An air hose enters a robot's hollow wrist through a hole in an aluminium casting and rubs on the rim as the wrist bends. This piece keeps the hose off the metal. Take the floor of the seal's bore as zero, positive toward the tool.
- The hose is 24 mm in diameter with a rubber skin. It sways and twists all day, with graphite dust on it.
- The casting has a 55 mm bore from zero to its mouth at -3, and a 63 mm bore above zero.
- A lip seal, 55 × 63 × 5, sits in the larger bore from +1 upward.
- A turning sleeve with a 50 mm bore begins at +1.4 and must not be touched.
- The passage must stay 50 mm wide.
- It must be replaceable without special tools. 3,000 a year.

PTFE is the natural choice against a rubber hose: it slides dry, and dust does not make it seize. I turn the ring from tube, which needs no tooling.

The bore is 50 mm, flush with the turning sleeve beyond it, so the hose meets no step. The body is 54.9 mm in diameter and slips into the 55 mm bore by hand. It reaches to -4, 1 mm proud of the casting's mouth, so the hose lands on PTFE before it can reach the aluminium edge. The bore's edge at that end is turned to a 2 mm radius, because the corners of a plain 0.3 mm chamfer would chafe the rubber. The 2.45 mm wall has room for it: a flat of 0.15 mm is left between the radius and the outer chamfer.

A collar of 62.8 mm, 1 mm thick, lies on the floor of the larger bore. The lip seal above traps it there, so the ring needs neither glue nor screws and changes whenever the seal does. The collar ends at +1 and leaves 0.4 mm to the turning sleeve.

The part in FreeCAD (millimetres):

```python
"""Wear ring. z points toward the tool, and the floor of the seal's bore, the brief's zero, lies at z = 40."""

import FreeCAD as App
import Part
from FreeCAD import Vector
from math import sqrt

TOOL_BORE, NECK_SEAL, NECK_SEAL_Z = 50, (55, 63, 5), 41  # the seal runs on the turning sleeve and keeps the oil out of the hose's passage
WEAR_RING_D = 55
WEAR_RING_SEAT = NECK_SEAL_Z - 1
MOUTH_R = 2  # the hose sways and twists on this edge of the bore
START = 36
LEAD_IN = 0.3

bore_r = TOOL_BORE / 2
body_r = (WEAR_RING_D - 0.1) / 2
collar_r = (NECK_SEAL[1] - 0.2) / 2  # the neck seal holds its collar

# Corners (r, z) of the section, from the mouth's radius round the outside and back down the bore
corners = [
    (bore_r + MOUTH_R, START),
    (body_r - LEAD_IN, START),
    (body_r, START + LEAD_IN),
    (body_r, WEAR_RING_SEAT),
    (collar_r - LEAD_IN, WEAR_RING_SEAT),
    (collar_r, WEAR_RING_SEAT + LEAD_IN),
    (collar_r, NECK_SEAL_Z - LEAD_IN),
    (collar_r - LEAD_IN, NECK_SEAL_Z),
    (bore_r + LEAD_IN, NECK_SEAL_Z),
    (bore_r, NECK_SEAL_Z - LEAD_IN),
    (bore_r, START + MOUTH_R),
]
points = [Vector(r, 0, z) for r, z in corners]

# The radius takes the place of the chamfer at the bore's start
inset = MOUTH_R * (1 - 1 / sqrt(2))
mouth = Part.Arc(points[-1], Vector(bore_r + inset, 0, START + inset), points[0]).toShape()

section = Part.Face(Part.Wire(Part.makePolygon(points).Edges + [mouth]))
result = section.revolve(Vector(0, 0, 0), Vector(0, 0, 1), 360)
Part.show(result)
```
